Two arms and a bar form the prop that holds up a deck chair's back; this is the left arm. It turns on a 10 mm sleeve whose 20 x 2 mm head must not stand out of the outer face. At 525 mm from that pivot, along the centreline, the bar's tenon enters the inner face: 27.9 mm along the arm, 15.9 across and 19.5 long, crossed by a 5 mm peg 8 mm from the face. The arm carries up to 1 kN in compression. At the lowest recline it slopes 54 degrees, and its centreline would meet the ground 611 mm from the pivot. The arms are the chair's outermost parts, with inner faces 552 mm apart in a chair that may be 700 wide. They meet rain, salt air and passing legs. The works needs 5,000 a year.

Compression is easy on a straight piece of wood. A 24 x 36 mm teak arm, with a stiffness of about 10 GPa, would buckle at roughly 15 kN over the 525 mm between pivot and bar. The joints decide the section instead: a 20 mm deep mortise for the tenon needs the 24 mm thickness to keep 4 mm of wood outside, and 36 mm of depth leaves 10 on either side of it. The chair comes to 600 mm wide.

I rout it from planed, straight-grained stock, 595 mm long. It ends 45 mm past the bar's centre, which leaves wood beyond the mortise and keeps the arched tip about 28 mm off the ground. The pivot hole is 10.5 mm so that the arm turns freely, and a 21 mm recess, 2.5 deep, hides the head. At 1 kN the sleeve presses with 1,000 / (10 x 21.5) = 4.7 MPa. Long edges are R4 for passing legs.

CAD program (OpenSCAD, mm):

```openscad
// Prop arm left.

$fn = 96;

THICK = 24;  // of all side rails
GAP = 2;  // between neighbouring frames
BACK_DEPTH = 36;
PROP_DEPTH = BACK_DEPTH;
PROP_TOP = -25;
PROP_END = 570;
ARCH = 0.7;  // radius of an arched end, as a share of the rail's depth
CORNER_R = 6;
EDGE_R = 4;
WIDE = 32;
BAR_AT = 525;
MORTISE_WIDTH = 16;
MORTISE_DEPTH = 20;
SHOULDER = 2;
PEG_HOLE = 5.1;
PEG_AT = 8;  // from the shoulder
PEG_PAST = 13;  // beyond the middle of the side rail
PEG_ROOM = 1;  // under its tip
SLEEVE_LENGTH = 45;
RUNNING_HOLE = 10.5;  // in the outer rail, which turns on the sleeve
RECESS_D = 21;
RECESS_DEPTH = (2 * THICK + GAP - SLEEVE_LENGTH) / 2;

half = PROP_DEPTH / 2;
radius = ARCH * PROP_DEPTH;
peg_length = half + PEG_PAST;
eps = 0.01;

// Outline with arched ends and sharp corners
module outline() {
    intersection() {
        hull()
            for (x = [PROP_TOP + radius, PROP_END - radius])
                translate([x, 0])
                    circle(r = radius);
        translate([PROP_TOP - 1, -half])
            square([PROP_END - PROP_TOP + 2, PROP_DEPTH]);
    }
}

// Side rail: arched ends, and every corner rounded
module arm() {
    steps = $fn / 4;
    hull()
        for (i = [0 : steps]) {
            angle = 90 * i / steps;
            inset = EDGE_R * (1 - cos(angle));
            margin = EDGE_R * (1 - sin(angle));
            translate([0, 0, margin - THICK])
                linear_extrude(height = THICK - 2 * margin)
                    offset(r = CORNER_R - inset)
                        offset(delta = -CORNER_R)
                            outline();
        }
}

// Mortise for the prop bar, in the inner face
module mortise() {
    reach = (WIDE - 2 * SHOULDER - MORTISE_WIDTH) / 2;
    translate([BAR_AT, 0, -MORTISE_DEPTH])
        linear_extrude(height = MORTISE_DEPTH + eps)
            hull()
                for (x = [-reach, reach])
                    translate([x, 0])
                        circle(d = MORTISE_WIDTH);
}

// Peg hole, from the edge of the rail
module peg_hole() {
    translate([BAR_AT, half + eps, -PEG_AT])
        rotate([90, 0, 0])
            cylinder(d = PEG_HOLE, h = peg_length + PEG_ROOM + eps);
}

// Recessed pivot hole, from the outer face
module pivot_hole() {
    translate([0, 0, -THICK - eps]) {
        cylinder(d = RUNNING_HOLE, h = THICK + 2 * eps);
        cylinder(d = RECESS_D, h = RECESS_DEPTH + eps);
    }
}

difference() {
    arm();
    mortise();
    peg_hole();
    pivot_hole();
}
```
